Three crankshafts swing the two discs of a robot reducer in opposite phase, 1.5 mm off centre, at 600 rpm. With zero midway between the discs, roller sets of 26 mm bore and 14.3 mm width are centred at ±7.25 mm; 1.5 mm thrust washers start at ±14.5; taper bearings of 16 mm bore fill ±16 to ±30; and a gear with a 10-tooth, module 1.5, 30° splined hub sits at +36.5 to +42.5, fitted over the front end, without play and with a hub tooth in line with the rear eccentric, below a cover at +54. At peak the gear brings 19 N m and the discs press with 11.6 kN on one eccentric and 2 kN the same way on the other, in grease, for 15,000 shafts a year.

The rollers run straight on the shaft, so the eccentrics must be hard: 16MnCr5, turned from bar, carburised and ground. The spline is left tough, since a hard gear is pressed onto it to remove play.

The eccentrics are 26 mm in diameter and 14 mm wide, with a 22 mm neck between them that stays below both running surfaces. Their end faces stand at ±14.5 mm and carry the washers.

The weakest section is the 15.6 mm grinding relief beside an eccentric. The nearer bearing reacts with 8.3 kN, 8.5 mm away, which gives 71 N m and about 190 MPa in bending.

The spline tips are turned to 15.8 mm, so the 16 mm bearing cone passes over them. One spline gap lines up with the rear eccentric, so that a hub tooth does too. The ten gaps are alike, so the timing also needs a mark on each gear: the three marks must point the same way when the gears are pressed on. Grooves on both sides of the hub take circlips, and centre holes serve the grinding.

CAD program (CadQuery, mm):

```python
"""Crankshaft."""

import math
import cadquery as cq

EDGE = 0.5  # usual chamfer
DEBURR = 0.3  # light chamfer
THROW = 1.5
MID_Z = 36  # plane between the discs
PACK = 29  # room for both discs
PACK_REAR_Z, PACK_FRONT_Z = MID_Z - PACK / 2, MID_Z + PACK / 2
TAPER_BORE = 16
TAPER_T = 14
JOURNAL_D = TAPER_BORE + 0.01  # m5
JOURNAL_RELIEF_D, JOURNAL_RELIEF_W = 15.6, 1  # for the grinding wheel
CLIP_GROOVE_W = 1.1
CLIP_GROOVE_D = 15.2
ECCENTRIC_D = 26
ECCENTRIC_W = 14
CRANK_NECK_D = 22
WASHER_T = 1.5
REAR_CUP_Z = PACK_REAR_Z - WASHER_T - TAPER_T
FRONT_CUP_Z = PACK_FRONT_Z + WASHER_T + TAPER_T
CRANK_TOP_Z = 82.4
CENTRE_D, CENTRE_MOUTH, CENTRE_DEPTH = 2, 4.2, 4.5  # DIN 332 A2
GEAR_Z = 72.5
GEAR_HUB_W = 6
SPLINE_TEETH = 10
SPLINE_MODULE = 1.5
SPLINE_ANGLE = 30
SPLINE_D = 15.8
CRANK_ROOT_R = 1
CRANK_SPLINE_Z = GEAR_Z - 0.1
HUB_MAJOR_D = 16.2


def polar(radius, angle):
    return radius * math.cos(math.radians(angle)), radius * math.sin(math.radians(angle))


def turned(*points):
    """Round piece, from the (diameter, height) corners of its half section."""
    return (
        cq.Workplane("XZ")
        .polyline([(d / 2, z) for d, z in points])
        .close()
        .revolve(360, (0, 0, 0), (0, 1, 0))
    )


def centre_hole(d, mouth, depth, way):
    cone = (mouth - d) / 2 / math.tan(math.radians(30))
    point = d / 2 / math.tan(math.radians(59))
    return turned((0, 0), (mouth, 0), (d, way * cone), (d, way * depth), (0, way * (depth + point)))


def involute(teeth, module, angle, thinning, low_d, high_d):
    """Five points up the flank that bounds a tooth gap on +x; the tooth is thinner than half a pitch by thinning."""
    pressure = math.radians(angle)
    base = module * teeth / 2 * math.cos(pressure)
    at_base = (math.pi / 2 + thinning / module) / teeth - math.tan(pressure) + pressure
    low, high = (math.sqrt(max((d / 2 / base) ** 2 - 1, 0)) for d in (low_d, high_d))
    rolls = [low + (high - low) * k / 4 for k in range(5)]
    return [polar(base * math.hypot(1, roll), math.degrees(at_base + roll - math.atan(roll))) for roll in rolls]


def spline_flank(root_r, thinning, inset=0):
    """Points up a spline's flank from its root fillet to beyond the tip; inset by root_r, they are the centres of a round that rolls along it."""
    pressure = math.radians(SPLINE_ANGLE)
    base = SPLINE_MODULE * SPLINE_TEETH / 2 * math.cos(pressure)
    nested = math.tan(pressure) - pressure + root_r / base - (math.pi / 2 + thinning / SPLINE_MODULE) / SPLINE_TEETH
    roll = 0.5
    for _ in range(6):  # the round touches both flanks where the involute function equals nested
        roll -= (roll - math.atan(roll) - nested) * (1 + roll**-2)
    ends = (roll - (root_r - inset) / base, math.sqrt((HUB_MAJOR_D / 2 / base) ** 2 - 1) + inset / base)
    return involute(SPLINE_TEETH, SPLINE_MODULE, SPLINE_ANGLE, thinning - 2 * inset / math.cos(pressure), *[2 * base * math.hypot(1, end) for end in ends])


def spline_gap(root_r, thinning, z, length):
    """One gap of a shaft's spline, on +x."""
    flank, middle = spline_flank(root_r, thinning), spline_flank(root_r, thinning, root_r)[0][0]
    other = [(x, -y) for x, y in flank]
    return (
        cq.Workplane("XY", origin=(0, 0, z))
        .moveTo(*other[0])
        .threePointArc((middle - root_r, 0), flank[0])
        .threePointArc(flank[1], flank[2])
        .threePointArc(flank[3], flank[4])
        .threePointArc((HUB_MAJOR_D / 2, 0), other[4])
        .threePointArc(other[3], other[2])
        .threePointArc(other[1], other[0])
        .close()
        .extrude(length)
    )


lower_groove, upper_groove = GEAR_Z - CLIP_GROOVE_W, GEAR_Z + GEAR_HUB_W
gap = spline_gap(CRANK_ROOT_R, 0, CRANK_SPLINE_Z, CRANK_TOP_Z - CRANK_SPLINE_Z)
crank = turned(
    (0, REAR_CUP_Z), (JOURNAL_D - 2 * EDGE, REAR_CUP_Z), (JOURNAL_D, REAR_CUP_Z + EDGE),
    (JOURNAL_D, PACK_REAR_Z - JOURNAL_RELIEF_W), (JOURNAL_RELIEF_D, PACK_REAR_Z - JOURNAL_RELIEF_W), (JOURNAL_RELIEF_D, PACK_REAR_Z),
    (CRANK_NECK_D, PACK_REAR_Z), (CRANK_NECK_D, PACK_FRONT_Z),
    (JOURNAL_RELIEF_D, PACK_FRONT_Z), (JOURNAL_RELIEF_D, PACK_FRONT_Z + JOURNAL_RELIEF_W), (JOURNAL_D, PACK_FRONT_Z + JOURNAL_RELIEF_W),
    (JOURNAL_D, FRONT_CUP_Z), (SPLINE_D, FRONT_CUP_Z + EDGE),
    (SPLINE_D, lower_groove), (CLIP_GROOVE_D, lower_groove), (CLIP_GROOVE_D, GEAR_Z), (SPLINE_D, GEAR_Z),
    (SPLINE_D, upper_groove), (CLIP_GROOVE_D, upper_groove), (CLIP_GROOVE_D, upper_groove + CLIP_GROOVE_W), (SPLINE_D, upper_groove + CLIP_GROOVE_W),
    (SPLINE_D, CRANK_TOP_Z - EDGE), (SPLINE_D - 2 * EDGE, CRANK_TOP_Z), (0, CRANK_TOP_Z),
)
eccentric = turned((0, 0), (ECCENTRIC_D - 2 * DEBURR, 0), (ECCENTRIC_D, DEBURR), (ECCENTRIC_D, ECCENTRIC_W), (0, ECCENTRIC_W))
crank = crank.union(eccentric.translate((THROW, 0, PACK_REAR_Z)))
crank = crank.union(eccentric.rotate((0, 0, 0), (1, 0, 0), 180).translate((-THROW, 0, PACK_FRONT_Z)))
for k in range(SPLINE_TEETH):
    crank = crank.cut(gap.rotate((0, 0, 0), (0, 0, 1), k * 360 / SPLINE_TEETH))
for z, way in ((REAR_CUP_Z, 1), (CRANK_TOP_Z, -1)):
    hole = centre_hole(CENTRE_D, CENTRE_MOUTH, CENTRE_DEPTH, way)
    crank = crank.cut(hole.translate((0, 0, z)))

result = crank
```
